Under a cover in a robot's arm, up to eleven cables must be tied down before they reach their plugs and a loose coil, so that twist and weight stop there.

Datum: midway between two M4 threads in the cover's flat rim, 38 mm apart across the opening (y = ±19). x points along the rim, away from the opening; z is up.

- The rim is 12 mm thick. At each screw a boss stands into the opening and reaches 5.5 mm beyond the screw's middle. The two bosses are about 27 mm apart, and between them the opening runs on at least 7 mm past the screws' line.
- The cables pass 31 mm below the rim at x = 2, sloping 30° to the rim's plane, down toward +x. They stay below y = 6.5.
- A nylon tie, 3.6 mm wide, goes round them there, square to their run, and must not slip off.
- The part goes in through the opening, after the cables.
- Two in each arm; 4,000 a year.

The tie point lies 31 mm below the rim and the screws lie on top of it, so the part has to reach down through the opening, behind the tie point, and run along the cables to it. I cut it from 2 mm galvanised sheet by laser and bend it once by 90°.

The foot is a bar, 9 mm wide, across both screws. A short stem takes it 14 mm into the opening. There the sheet turns down into a leg about 8 mm wide, which starts 6 mm from the screws' line and clears the nearer boss by at least 5 mm.

The leg's face lies at y = 6.5, beside the cables. Below the rim it continues as a tongue, 6 mm wide, cut at 30° to the rim so that it runs along the cables and the tie sits square on both. The tongue ends in a 10 mm wide head, which holds the tie on. Because the slope is in the cut outline, it needs no second bend.

CAD program (CadQuery, mm):

```python
"""Forearm anchor. The forearm's cables are tied to its tongue, so that J4's twist and their weight stop before the plugs and J5's coil.
A second one, turned round, carries the upper arm's run below J3's coil.
The brief's datum lies at x = 62 here; y and z are the same."""

import math
import cadquery as cq

CLEARANCE = {2: 2.4, 2.5: 2.9, 3: 3.4, 4: 4.5, 5: 5.5, 6: 6.6, 8: 9}
TONGUE_Y = 6.5
TONGUE_W = 6
TONGUE_HEAD = (10, 3)
TIE_W = 3.6
CLIP_SPAN = 38  # between the screws of the anchor that ties the harness before the coils of J3 and J5
LID_ANGLE = 150
MOUNT_X = 62
MOUNT_SCREW, MOUNT_T = 4, 2
MOUNT_EAR = 9
CLIP_AT, CLIP_SLOPE = (64, -31), 180 - LID_ANGLE  # the forearm's tie: along the rim's plane and under it; its tongue lies along the forearm
CLIP_ROOT, CLIP_STEM = (-17, -11), 8


def clip_leg():
    """The forearm anchor's leg and tongue, from the bend down: along the rim's plane, and under it."""
    half, (head_w, head_h), neck = TONGUE_W / 2, TONGUE_HEAD, TIE_W / 2 + 0.4
    side = [(neck, half), (neck, head_w / 2), (neck + head_h, head_w / 2)]
    outline = [(CLIP_ROOT[1], half), *side, *((x, -y) for x, y in side[::-1]), (CLIP_ROOT[0], -half)]
    c, s = math.cos(math.radians(CLIP_SLOPE)), math.sin(math.radians(CLIP_SLOPE))
    tongue = [(CLIP_AT[0] + x * c + y * s, CLIP_AT[1] - x * s + y * c) for x, y in outline]
    return [(tongue[0][0], -MOUNT_T), *tongue, (tongue[-1][0], -MOUNT_T)]


def clip_foot():
    """A bar between the two screws, and a stem up to the bend."""
    tip, edge = clip_leg()[-1][0], TONGUE_Y - MOUNT_T
    bar = (
        cq.Workplane("XY", origin=(MOUNT_X, 0, 0))
        .slot2D(CLIP_SPAN + MOUNT_EAR, MOUNT_EAR, 90)
        .pushPoints([(0, CLIP_SPAN / 2), (0, -CLIP_SPAN / 2)])
        .circle(CLEARANCE[MOUNT_SCREW] / 2)
        .extrude(MOUNT_T)
    )
    stem = (
        cq.Workplane("XY")
        .box(MOUNT_X - tip, CLIP_STEM, MOUNT_T, centered=False)
        .translate((tip, edge - CLIP_STEM, 0))
    )
    return bar.union(stem)


t, leg = MOUNT_T, clip_leg()
diagonal = math.sqrt(0.5)
bend = (
    cq.Workplane("YZ", origin=(leg[-1][0], TONGUE_Y - t, -t))
    .moveTo(2 * t, 0)
    .threePointArc((2 * t * diagonal, 2 * t * diagonal), (0, 2 * t))
    .lineTo(0, t)
    .threePointArc((t * diagonal, t * diagonal), (t, 0))
    .close()
    .extrude(leg[0][0] - leg[-1][0])
)
tongue = cq.Workplane("XZ", origin=(0, TONGUE_Y, 0)).polyline(leg).close().extrude(-t)

result = clip_foot().union(bend).union(tongue)
```
